Design the holder for a belt idler, 50 mm in diameter and 51 mm wide, at the end of a case conveyor; it also has to keep fingers out where the belt meets the idler. From the idler's axis and inner end, the belt's two runs pass 25 mm above and below, a steel track lies at -13 mm with a 6.6 mm slot at axis height from 64 mm behind to 15 mm ahead, and the axle has ends of 10 mm (inner) and 16 mm (outer) with an M6 screw through that slot; a 1 mm shim ring on the axle parts the idler's inner end from the holder. An M6 x 50 bolt in an end plate 45 mm ahead draws the holder forward against 500 N, over a travel of 20 mm back and 15 mm forward; its line is at -7 mm and 13 mm below the axis, the conveyor's other side is a mirror image, and 48 are needed a year.

A solid block fills the nip better than folded sheet, so the fork is milled from 6061, 86 x 73 x 40 mm. Its height leaves 5 mm to each belt run, and its back stands 4 mm from the idler. The cheeks, 12 and 8 mm thick, reach 3 mm past the idler and cover all but the top and bottom 5 mm of its sides.

The bolt pulls in the inner cheek, 32.5 mm from the idler's middle, so 500 N twists the fork with 16 N m. That presses its back edge onto the track and lifts its front, and the axle's screw, 58 mm ahead of that edge, holds it with about 280 N. The bolt also pulls 13 mm below the axis, which tips the fork about the axle with 6.5 N m. A screw in a second M6 thread, 44 mm behind the axle, stops that with about 150 N on the slot's edge.

The inner cheek has a bolt hole 13 mm above the axis as well as below. Turned over, the same fork fits the other side, and one program makes both. Each hole is threaded for 18 mm at the front and clear behind. The front stays 2 mm short of the end plate at full travel.

The part in build123d (millimetres):

```python
"""Idler fork."""

from functools import cache
from build123d import *

LEAD_IN = 0.5  # chamfer on the outer cheek's hole for the axle
CLEARANCE = {3: 3.4, 4: 4.5, 5: 5.5, 6: 6.6, 8: 9, 10: 11, 12: 13.5, 16: 16.5}
IDLER_D = 50
IDLER_W = 51
FORK, FORK_CHEEKS, FORK_GAP, FORK_SCREW_AT, FORK_JACK_AT, FORK_THREAD, IDLER_SHIM, AXLE_ENDS = (-58, 28, 40), (12, 8), 4, -44, 13, 18, 1, (10, 16)
IDLER_COLLAR = FORK_CHEEKS[0] + IDLER_SHIM
X = Vector(1, 0, 0)
Z = Vector(0, 0, 1)
HIGH = (Align.CENTER, Align.CENTER, Align.MAX)
SIDES = (-1, 1)


def facing(point, z, x=None):
    """A place at point whose z axis looks along z."""
    return Location(Plane(point, x_dir=x, z_dir=z))


def holes(d, depth, points, out=Z, lead_in=0):
    """Holes in the part being built, from points on a face that looks along out."""
    with Locations(*[facing(p, out) for p in points]):
        Cylinder(d / 2, depth, align=HIGH, mode=Mode.SUBTRACT)
        if lead_in:
            Cone(d / 2, d / 2 + lead_in, lead_in, align=HIGH, mode=Mode.SUBTRACT)


def window(x0, x1, y0, y1, r=0, mode=Mode.SUBTRACT):
    """A rectangle in the sketch being drawn, from its edges."""
    with Locations(((x0 + x1) / 2, (y0 + y1) / 2)):
        RectangleRounded(abs(x1 - x0), abs(y1 - y0), r, mode=mode) if r else Rectangle(abs(x1 - x0), abs(y1 - y0), mode=mode)


@cache
def make_idler_fork():
    """z runs along the idler's axis, from 0 on its inner end; x points ahead, to the end plate, and y is upright. It has a hole for the jack screw above and below, and so serves both tracks."""
    (back, nose, high), outer = FORK, IDLER_W + IDLER_SHIM + FORK_CHEEKS[1]
    jacks = [(s * FORK_JACK_AT, FORK_CHEEKS[0] / 2 - IDLER_COLLAR) for s in SIDES]
    with BuildPart() as fork:
        with BuildSketch(Plane.XZ):
            window(back, nose, -IDLER_COLLAR, outer, mode=Mode.ADD)
            window(-IDLER_D / 2 - FORK_GAP, 2 * nose, -IDLER_SHIM, IDLER_W + IDLER_SHIM, 7)
        extrude(amount=high / 2, both=True)
        holes(AXLE_ENDS[0], FORK_CHEEKS[0], [(0, 0, -IDLER_COLLAR)], -Z)
        holes(AXLE_ENDS[1], FORK_CHEEKS[1], [(0, 0, outer)], lead_in=LEAD_IN)
        holes(6, 18, [(FORK_SCREW_AT, 0, -IDLER_COLLAR)], -Z)
        holes(6, FORK_THREAD, [(nose, y, z) for y, z in jacks], X)
        holes(CLEARANCE[6], nose - back - FORK_THREAD, [(back, y, z) for y, z in jacks], -X)
    return fork.part


result = make_idler_fork()
```
